20,000 servo motor shafts a year. Positions are in mm from the motor's mounting face, positive toward the rear.

- Output end: 28 h6, tip at -63, 55 usable, key 8 x 7 x 50, M8 thread in the tip.
- Housing passage: 30.6 diameter from -5.5 to -3.2, then a 62 mm recess up to -1.
- Front ball bearing, 30 bore, from -1 to 18. It goes on from the front and must hold the shaft both ways.
- Rotor cores, 32 bore, from 35 to 125, put on from the rear; they carry all the torque.
- Rear ball bearing, 20 bore, from 139 to 153.
- Rubber lip seal for a 12 mm shaft, from 161.5 to 166.5.
- Encoder hub, 8 bore and 7.3 deep, seated at 169 and clamped by an M3 screw.

Loads: 980 N across and 392 N along at the tip, 29.4 N m, up to 6,000 rpm.

Everything but the keyway is round, so I turn the shaft from C45 bar and grind the seats between centres. A 38 mm collar from 18 to 35 is the largest diameter, and each seat steps down from it, so the parts slide on from their own ends.

The front bearing lies between this collar and a circlip groove at -1, 28.6 mm at its floor. There the tip load bends the shaft with 980 x 62 / 2,297 = 26 MPa before the notch effect, which C45 bears well. The bearing seats are 0.01 mm over size. The core seat is 32.05, a shrink fit, so no key weakens it.

A 26 mm neck gives the rear bearing its shoulder. The 12 mm journal is ground for the seal's lip, but plain C45 bar, at about 200 HB, is too soft there: at 6,000 rpm the lip rubs at 3.8 m/s and would wear a groove. So from 161 to 167 the journal is induction hardened to at least 45 HRC, about 420 HB, before it is ground; at least 0.3 mm of the hard layer must be left after grinding. The last step, 7.99 across and 7 long, stops short of the hub's floor, so the screw pulls the hub against the shoulder. Each ground seat ends in a relief 1.5 wide and 0.25 deep for the wheel.

The model, in CadQuery:

```python
"""Shaft."""

import math
import cadquery as cq

PITCH = {2.5: 0.45, 3: 0.5, 4: 0.7, 6: 1, 8: 1.25}
FLANGE_DEPTH = 29
FRAME_AT, FRAME_LENGTH = FLANGE_DEPTH, 90
BRACKET_AT = FRAME_AT + FRAME_LENGTH
DRUM_END = 36
BRACKET_DEPTH = 39
LINER_LENGTH = 16
PLATE_AT, PLATE_THICK = BRACKET_AT + BRACKET_DEPTH, 8
COVER_AT = PLATE_AT + PLATE_THICK
STACK_AT, STACK = 35, 90
CORE_BORE = 32
CORE_PRESS = 0.05
SHAFT_D, SHAFT_OUT, SHAFT_USABLE, TIP_THREAD = 28, 63, 55, 16
KEY_WIDTH, KEY_HEIGHT, KEY_LENGTH, KEYWAY_DEPTH = 8, 7, 50, 4
KEYWAY_WIDTH = KEY_WIDTH - 0.03  # P9
KEY_AT = -SHAFT_OUT + 2 + KEY_LENGTH / 2
FRONT_BEARING, REAR_BEARING = (30, 72, 19), (20, 47, 14)  # 6306 and 6204: bore, outside, width; over 20,000 h at 3000 rpm with 980 N across and 392 N along the shaft
FRONT_BEARING_AT = -1
FRONT_BEARING_END = FRONT_BEARING_AT + FRONT_BEARING[2]
BEARING_PRESS = 0.01
REAR_BEARING_AT = BRACKET_AT + DRUM_END - LINER_LENGTH
CIRCLIP_GROOVE, CIRCLIP_THICK = 28.6, 1.5  # DIN 471, 30 mm
COLLAR_D, NECK_D, SEAL_D, STUB_D, STUB_LENGTH, STUB_THREAD = 38, 26, 12, 8, 7, 7.5
HUB_AT = COVER_AT + 3
STUB_PLAY = 0.01


def lean(length, degrees):
    return length * math.tan(math.radians(degrees))


def turned(corners):
    """A turned solid about Z from the corners (r, z) of its half section."""
    return cq.Workplane("XZ").polyline(corners).close().revolve(360, (0, 0), (0, 1))


def drill_depth(m, thread):
    return thread + 4 * PITCH[m]


def tapped_hole(m, thread, mouth):
    """A blind tapped hole from z = 0 toward -z, with a 60 degree centre at its mouth and the drill's point."""
    r, deep = (m - PITCH[m]) / 2, drill_depth(m, thread)
    return turned([(0, 0), (mouth / 2, 0), (m / 2, -lean((mouth - m) / 2, 60)), (m / 2, -thread),
                   (r, -thread), (r, -deep), (0, -deep - lean(r, 20))])


SHAFT_END = HUB_AT + STUB_LENGTH
SEATS = [(SHAFT_D - 0.01, -SHAFT_OUT, SHAFT_USABLE - SHAFT_OUT), (FRONT_BEARING[0] + BEARING_PRESS, SHAFT_USABLE - SHAFT_OUT, FRONT_BEARING_END),
         (CORE_BORE + CORE_PRESS, STACK_AT, STACK_AT + STACK), (REAR_BEARING[0] + BEARING_PRESS, REAR_BEARING_AT, REAR_BEARING_AT + REAR_BEARING[2]),
         (SEAL_D, REAR_BEARING_AT + REAR_BEARING[2], HUB_AT), (STUB_D - STUB_PLAY, HUB_AT, SHAFT_END)]  # the seal's journal is induction hardened from 161 to 167, to at least 45 HRC, before it is ground
RELIEF_WIDTH, RELIEF_DEPTH = 1.5, 0.25
GROOVES = [(CIRCLIP_GROOVE, FRONT_BEARING_AT - CIRCLIP_THICK - 0.1, FRONT_BEARING_AT), *[(d - 2 * RELIEF_DEPTH, b - RELIEF_WIDTH, b) for d, a, b in SEATS[:2]],
           *[(d - 2 * RELIEF_DEPTH, a, a + RELIEF_WIDTH) for d, a, b in SEATS[2:]]]
CENTRES = {8: 10, 3: 4}  # mouths of the 60 degree centres at the two threads


def shaft_corners(stock=0):
    """The shaft's outline from the output end, with a lead-in on each seat; stock is left on the ground seats."""
    (out, front, core, rear, seal, stub), collar, neck = [(d / 2 + stock, a, b) for d, a, b in SEATS], COLLAR_D / 2, NECK_D / 2
    rising = lambda r, a, b, c: [(r - c - stock, a), (r, a + c + stock), (r, b)]
    falling = lambda r, a, b, c: [(r, a), (r, b - c - stock), (r - c - stock, b)]
    return [*rising(*out, 1), *rising(*front, 0.5), (collar - 0.3, front[2]), (collar, front[2] + 0.3), (collar, core[1] - 0.3), (collar - 0.3, core[1]),
            *falling(*core, 0.8), (neck, core[2]), (neck, rear[1] - 0.3), (neck - 0.3, rear[1]), *falling(*rear, 0.6), *falling(*seal, 0.6), *falling(*stub, 0.4)]


shaft = turned([(0, -SHAFT_OUT), *shaft_corners(), (0, SHAFT_END)])
for d, a, b in GROOVES:
    shaft = shaft.cut(turned([(d / 2, a), (COLLAR_D, a), (COLLAR_D, b), (d / 2, b)]))

tip_hole = tapped_hole(8, TIP_THREAD, CENTRES[8]).rotate((0, 0, 0), (1, 0, 0), 180).translate((0, 0, -SHAFT_OUT))
stub_hole = tapped_hole(3, STUB_THREAD, CENTRES[3]).translate((0, 0, SHAFT_END))
shaft = shaft.cut(tip_hole).cut(stub_hole)

keyway = (
    cq.Workplane("ZX", origin=(0, SHAFT_D / 2 - KEYWAY_DEPTH, 0))
    .center(KEY_AT, 0)
    .slot2D(KEY_LENGTH, KEYWAY_WIDTH)
    .extrude(KEY_HEIGHT)
)
result = shaft.cut(keyway)
```
